Design the piece that ties a companion robot's neck and shoulders together. Datum: neck axis, at the tops of four frame pillars; x sideways, y rearward, z up, in mm.

- Pillars 7.6 across at (±17, -33) and (±25, 25), with pilot holes for 2.6 mm screws.
- Neck bearing 30 x 42 x 7 on the axis, top at z 2. The neck's flange turns above it, 57 across, underside at z 3.4. Its notch needs a stop 25 behind the axis, up to z 5.4.
- Shoulder pivots at (±51.5, -24), in flanged bushes 8 x 10 x 5.5, flange below. Round each pivot a shoulder link turns under the piece, 53 across, its top at z -1.1.
- The chest deck clips on at y -39 and 33, 5.1 below the datum.

The head can press down with 100 N, 42 behind the axis. When the robot is lifted by its arms, each shoulder pushes up with 12.3 N. This piece must keep it on its servo spline, which is 3.2 long. The battery and power electronics are close by, so it must resist fire. 10,000 a year.

Stiffness at the shoulders sets the thickness. From the nearest screw to the pivot is 36 mm. A strip 3.5 mm thick and 22 mm wide rises 12.3 x 36³ / (3 x 2300 x 79) = 1.1 mm. At 2 mm the same sum gives over 5 mm, and the shoulder would leave its spline.

The neck's flange turns only 3.4 mm above the pillars, so the plate is dished to 2 mm under it. Screw heads sit in counterbores, and a rib runs from the bearing's seat to each pillar.

Flame-retardant PC-ABS is injection moulded with stock in the three seats. These are then bored and reamed in one set-up, which keeps neck and shoulders true to each other. The bearing is pressed in by 0.08 mm, the bushes by 0.07 mm.

Sockets over two diagonal pillars locate the plate; the other two pillars only take screws. The neck's stop post and the two noses for the deck are moulded on.

The model, in CadQuery:

```python
"""Bridge. Holds the neck bearing and the upper pivots of both shoulder links, and keeps the links on their splines when the robot is lifted by its arms.
Drawn in the robot's own frame: the neck axis is at y -3, and the tops of the pillars are at z 136.1."""

import math
import cadquery as cq

NECK_Y = -3
SWING_X = 51.5
SWING_Y = -27
DRAFT = 0.75
CLEAR = 2.9
BOSS = 5.6
RUNNING = 0.25
PLATE = 2
SWING_BUSH = (8, 10, 5.5, 15)
BRIDGE_Z = 138.1
BRIDGE_T, DISH_D, DISH_SLOPE = 3.5, 55, 20  # the bridge's plate, and the dish under the neck's flange, in which it thins down to BRIDGE_Z
BRIDGE_TOP = BRIDGE_Z - PLATE + BRIDGE_T
POSTS = ((-17, -36), (17, -36), (-25, 22), (25, 22))
DECK_CLIPS, DECK_CATCH_Z = (-42, 30), 131
BEARING, BEARING_GRIP, BUSH_GRIP = (30, 42, 7), 0.08, 0.07  # bearing 6806, and the interference of the press fits
PAN_STOP_R = 25
YOKE_Z = 141.5


def tan(degrees):
    return math.tan(math.radians(degrees))


def rib(origin, length, width, height, way=1, along=(1, 0, 0)):
    """A block centred on its root, that has this length and width at its tip, which points up or down, and grows toward its root."""
    grow = height * tan(DRAFT)
    plane = cq.Plane(origin=origin, xDir=along, normal=(0, 0, way))
    return cq.Workplane(plane).rect(length + 2 * grow, width + 2 * grow).extrude(height, taper=DRAFT)


def peg(x, y, root, tip, d, draft=DRAFT):
    """A round boss or cored hole of diameter d at its tip, growing toward its root."""
    height = abs(tip - root)
    way = cq.Vector(0, 0, math.copysign(1, tip - root))
    return cq.Solid.makeCone(d / 2 + height * tan(draft), d / 2, height, cq.Vector(x, y, root), way)


def pins(points, bottom, top, d):
    return cq.Workplane("XY", origin=(0, 0, bottom)).pushPoints(points).circle(d / 2).extrude(top - bottom)


def both_sides(points):
    """An outline that is symmetric about x = 0, from its right half."""
    return [*points, *((-x, y) for x, y in reversed(points))]


FRAME_TOWERS = [(x, y, 7.6) for x, y in POSTS]
SEAT_Z, PAN_POST = BRIDGE_Z - BEARING[2], 6


def deck_nose(y):
    side = math.copysign(1, y)
    profile = [(y + side * u, z) for u, z in ((-1.6, DECK_CATCH_Z), (0.65, DECK_CATCH_Z), (0.65, DECK_CATCH_Z + 0.6),
                                              (-0.1, DECK_CATCH_Z + 2.6), (-0.2, BRIDGE_Z), (-1.8, BRIDGE_Z))]
    nose = cq.Workplane("YZ", origin=(-4, 0, 0)).polyline(profile).close().extrude(8)
    return nose.intersect(rib((0, 0, BRIDGE_Z), 6, 100, BRIDGE_Z - DECK_CATCH_Z, -1))


low, (_, outer, _), (front, rear) = BRIDGE_Z - PLATE, BEARING, DECK_CLIPS
edge = [(22, front + 0.2), (57, -38), (63, -27), (57, -16), (38, 1), (31, 28), (10, rear - 0.2)]
outline = cq.Sketch().polygon([*both_sides(edge), edge[0]]).vertices().fillet(3).reset()

bridge = (
    cq.Workplane("XY", origin=(0, 0, low))
    .placeSketch(outline)
    .extrude(PLATE)
    .union(peg(0, NECK_Y, low, SEAT_Z - 1.8, outer + 4))
    .edges("%CIRCLE")
    .edges(cq.selectors.RadiusNthSelector(-1))
    .fillet(PLATE / 2)
)

# the plate's full thickness, less the dish and the seats of its screws
upper = (
    cq.Workplane("XY", origin=(0, 0, BRIDGE_Z))
    .placeSketch(outline)
    .extrude(BRIDGE_T - PLATE, taper=DRAFT)
    .cut(peg(0, NECK_Y, BRIDGE_TOP, BRIDGE_Z, DISH_D, 90 - DISH_SLOPE))
)
for x, y in POSTS:
    upper = upper.cut(peg(x, y, BRIDGE_TOP, BRIDGE_Z, BOSS))
bridge = bridge.union(upper)

for x, y in POSTS:  # a rib from the bearing's seat to each post
    way = cq.Vector(x, y - NECK_Y, 0)
    start, end = outer / 2 + 1, way.Length - 4.2
    middle = cq.Vector(0, NECK_Y, low) + way.normalized() * ((start + end) / 2)
    bridge = bridge.union(rib(middle, end - start, 1.4, 5, -1, way))

for x, y, d in FRAME_TOWERS[::3]:  # two sockets take the tops of their pillars, and so bring the bearings over the servos
    bridge = (
        bridge.union(peg(x, y, low, low - 2.5, d + 3.2))
        .cut(peg(x, y, low - 6, low, d + RUNNING))
        .cut(peg(x, y, low - 2.5, low - 2, d + RUNNING, 45))
    )

for x in (-SWING_X, SWING_X):
    bridge = bridge.union(peg(x, SWING_Y, BRIDGE_Z, low + SWING_BUSH[2] - 1, SWING_BUSH[1] + 3.6))

for y in DECK_CLIPS:
    bridge = bridge.union(deck_nose(y))
bridge = bridge.union(rib((0, NECK_Y + PAN_STOP_R + 1.6, BRIDGE_Z), PAN_POST, 3.2, YOKE_Z - BRIDGE_Z))

bridge = (
    bridge.cut(pins([(0, NECK_Y)], SEAT_Z, BRIDGE_Z, outer - BEARING_GRIP))
    .cut(peg(0, NECK_Y, BRIDGE_Z, BRIDGE_Z - 0.5, outer - BEARING_GRIP, 45))
    .cut(pins([(0, NECK_Y)], 120, BRIDGE_Z, outer - 3.6))
)
for x in (-SWING_X, SWING_X):
    bridge = (
        bridge.cut(pins([(x, SWING_Y)], low, 145, SWING_BUSH[1] - BUSH_GRIP))
        .cut(peg(x, SWING_Y, low, low + 0.5, SWING_BUSH[1] - BUSH_GRIP, 45))
    )
bridge = bridge.cut(pins(POSTS, low, BRIDGE_Z, CLEAR))

result = bridge
```
